This lifting arm carries a paste syringe (barrel 7, hub 8 mm) and its plunger drive; from the needle's axis at the arm's underside (x right, y back), a 12 × 8 mm rail stands with its mounting face at x 0.5, centred on y 218.5, its M3 screws 4 and 11 below the arm's top, and a lift screw ends at (2, 188) in a 5.4 mm pin, 11 long, cross-bolted M3 at height 8, which must float 0.3 sideways. The drive lies on a line 34° from y toward +x: an 8 mm screw bush at 19, 5 mm rods at 32 and 44 sunk 14 deep; a syringe cup below uses 2 mm pins at y 9 and 22 and M3 at 15.5, a cable wire M2 at (0, 179), a clip M3 on the rear end. A neighbouring arm begins at x −12; dosing force is 9 N, a crash 45 N, and 25 are made yearly.

Height under the needle matters, so stiffness leads. A bar 16 wide and 18 high in aluminium 6061-T6 bends only 0.06 mm under 10 N at the needle, 212 mm from the rail (F·L³/3EI). Dosing force runs from cup to drive through the arm's front end and does not load the bar.

In a crash, 45 N acts 188 mm from the lift screw: 8.5 N m. Beside the rail 8.5 × 18 mm is left, less two threads, which gives about 23 MPa.

It is milled in one piece, with the 17 mm wide drive pad growing out of the bar at 34°. An 8.2 mm slot, open to the front, lets the syringe in sideways. The rods' and bush's bores are cut from the top in one set-up and so stay parallel. The rail's seat has two M3 jam screws from the rear, which press the rail against its front wall and square it. A 6 mm socket round the 5.4 mm pin gives the lift screw its float.

The part in FreeCAD (millimetres):

```python
"""LCP arm."""

import FreeCAD as App
import Part
from FreeCAD import Vector

PITCH = {2: 0.4, 2.5: 0.45, 3: 0.5, 4: 0.7, 5: 0.8, 6: 1, 10: 1}
CLEAR = {2: 2.4, 2.5: 2.9, 3: 3.4, 4: 4.5, 5: 5.5, 6: 6.6}
LEAD_IN = 0.3
COLUMN_X = 28.5
COLUMN_T = 12
COLUMN_FACE = COLUMN_X - COLUMN_T / 2
GUIDE_Y = 273.5
GUIDE_H = 13
GUIDE_SEAT = 1
GUIDE_X = COLUMN_FACE + GUIDE_SEAT
LIFT_RAIL_W = 12
LIFT_RAIL_SCREWS = (4, 11)
JAM_X, JAM_EDGE, JAM_SINK = 2.2, 3, 5  # two set screws press each rail against the front wall of its seat in the arm
LIFT_SCREW_X = 12
LIFT_SCREW_Y = 243
STUB_SOCKET = 6
STUB_PIN = 11
ARM_SET_Z = 8
ARM_THUMB_L = 12
ARM_X, TIP_Y, ARM_REAR, GUIDE_WIRE_Y = 10, 55, 293, 234
V_ARM_W = 16
V_ARM_H = 18
CUP_PINS = (9, 22)
CUP_BOLT_Y = 15.5
WIRE_D = 2
WIRE_SUNK = 6
SCREW_U = 19
ROD_U = (32, 44)
DRIVE_ROD_D = 5
JOURNAL = 4
ROD_IN_FOOT = 14
FOOT_SET = 8
DRIVE_W = 17
DRIVE_BUSH_D = 10
BUSH_RECESS = 2
DRIVE_TURN = 34
HUB_D = 8
UP = Vector(0, 0, 1)
DOWN = Vector(0, 0, -1)
BACK = Vector(0, 1, 0)


def slab(x, y, z):
    """A block between two values of x, of y and of z."""
    return Part.makeBox(abs(x[1] - x[0]), abs(y[1] - y[0]), abs(z[1] - z[0]), Vector(min(x), min(y), min(z)))


def bore(way, spots, d, depth, mouth=0):
    """Round holes into the face that looks that way, with a 90 degree mouth."""
    holes = []
    for spot in spots:
        holes.append(Part.makeCylinder(d / 2, depth, Vector(spot), way * -1))
        if mouth:
            holes.append(Part.makeCone(mouth / 2, d / 2, (mouth - d) / 2, Vector(spot), way * -1))
    return holes


def drilled(way, spots, d, depth, mouth=0):
    return bore(way, spots, d, depth, mouth)


def seated(way, spots, d, depth, fit=True):
    """A hole with a flat floor; a fit is bored to H7 and has a lead-in."""
    return bore(way, spots, d, depth, d + 2 * LEAD_IN if fit else 0)


def reamed(way, spots, d, depth, blind=False):
    holes = bore(way, spots, d, depth, d + 2 * LEAD_IN)
    if blind:
        holes += bore(way, spots, d - 0.2, depth + 0.8)
    return holes


def tapped(way, spots, m, depth, blind=True):
    holes = bore(way, spots, m, depth)
    if blind:
        holes += bore(way, spots, m - PITCH[m], depth + 2 * PITCH[m])
    return holes


RAIL_SEAT = GUIDE_X - GUIDE_H


def arm_root(side, width, height, wire_x, cross_screw):
    """Seat for the rail with its jam screws, and holes for the lead screw's stub, the guide wire and the tube clip."""
    face, seat, rail_y, screw_y = side * width / 2, side * (RAIL_SEAT - ARM_X), GUIDE_Y - TIP_Y, LIFT_SCREW_Y - TIP_Y
    way, screw_x = Vector(side, 0, 0), side * (LIFT_SCREW_X - ARM_X)
    cuts = [slab((seat, face), (rail_y - LIFT_RAIL_W / 2, rail_y + LIFT_RAIL_W / 2 + 0.1), (0, height))]
    cuts += tapped(way, [(seat, rail_y, height - z) for z in LIFT_RAIL_SCREWS], 3, abs(seat + face), blind=False)
    jams = [Vector(seat + side * JAM_X, ARM_REAR - TIP_Y, z) for z in (JAM_EDGE, height - JAM_EDGE)]
    cuts += drilled(BACK, jams, CLEAR[3], JAM_SINK)
    cuts += tapped(BACK, [jam - Vector(0, JAM_SINK, 0) for jam in jams], 3, ARM_REAR - JAM_SINK - GUIDE_Y - LIFT_RAIL_W / 2, blind=False)
    cuts += drilled(DOWN, [(screw_x, screw_y, 0)], STUB_SOCKET, STUB_PIN + 0.5, STUB_SOCKET + 2 * LEAD_IN)
    cuts += tapped(way, [(face, screw_y, ARM_SET_Z)], 3, cross_screw + 1)
    cuts += tapped(UP, [(wire_x, GUIDE_WIRE_Y - TIP_Y, height)], WIRE_D, WIRE_SUNK + 1)
    cuts += tapped(BACK, [(0, ARM_REAR - TIP_Y, height / 2)], 3, 8)
    return cuts


def drive_spot(u, v, z):
    """From the plunger drive's own axes to those of its arm."""
    return App.Rotation(UP, 90 - DRIVE_TURN).multVec(Vector(u, v, z))


DRIVE_SIDE = drive_spot(0, -1, 0)


def foot_holes(spot):
    """For the rods, with room for the ends of their bushes, and for the bush at the ball screw's far end."""
    cuts = bore(UP, [spot(u, 0) for u in ROD_U], DRIVE_BUSH_D + 0.5, BUSH_RECESS)
    cuts += reamed(UP, [spot(u, -BUSH_RECESS) for u in ROD_U], DRIVE_ROD_D, ROD_IN_FOOT - BUSH_RECESS, blind=True)
    cuts += seated(UP, [spot(SCREW_U, 0)], 2 * JOURNAL, 7)
    return cuts


def tongue(start, end, width):
    """A bar along the plunger drive's u axis, square at its start and round about its end."""
    a, b = drive_spot(start, -width / 2, 0), drive_spot(end, -width / 2, 0)
    c, d = drive_spot(end, width / 2, 0), drive_spot(start, width / 2, 0)
    outline = Part.Wire([
        Part.LineSegment(a, b).toShape(),
        Part.Arc(b, drive_spot(end + width / 2, 0, 0), c).toShape(),
        Part.LineSegment(c, d).toShape(),
        Part.LineSegment(d, a).toShape(),
    ])
    return Part.Face(outline).extrude(Vector(0, 0, V_ARM_H))


foot = tongue(-4, ROD_U[1], DRIVE_W)
beam = slab((-V_ARM_W / 2, V_ARM_W / 2), (2, ARM_REAR - TIP_Y), (0, V_ARM_H))
arm = foot.fuse(beam).removeSplitter()
corner = [e for e in arm.Edges if 15 < e.CenterOfMass.y < 35 and abs(e.CenterOfMass.x - V_ARM_W / 2) < 0.1]
arm = arm.makeFillet(3.5, corner)

cuts = [tongue(-10, 0, HUB_D + 0.2)]  # the syringe's cradle
cuts += arm_root(1, V_ARM_W, V_ARM_H, 0, ARM_THUMB_L)
cuts += foot_holes(lambda u, w: drive_spot(u, 0, V_ARM_H + w))
cuts += tapped(DRIVE_SIDE, [drive_spot(u, -DRIVE_W / 2, V_ARM_H - FOOT_SET) for u in ROD_U], 3, (DRIVE_W - DRIVE_ROD_D) / 2 + 0.6, blind=False)
cuts += reamed(DOWN, [(0, y, 0) for y in CUP_PINS], 2, 6.5, blind=True)
cuts += tapped(DOWN, [(0, CUP_BOLT_Y, 0)], 3, 7.5)
for tool in cuts:
    arm = arm.cut(tool)

result = arm.removeSplitter()
Part.show(result)
```
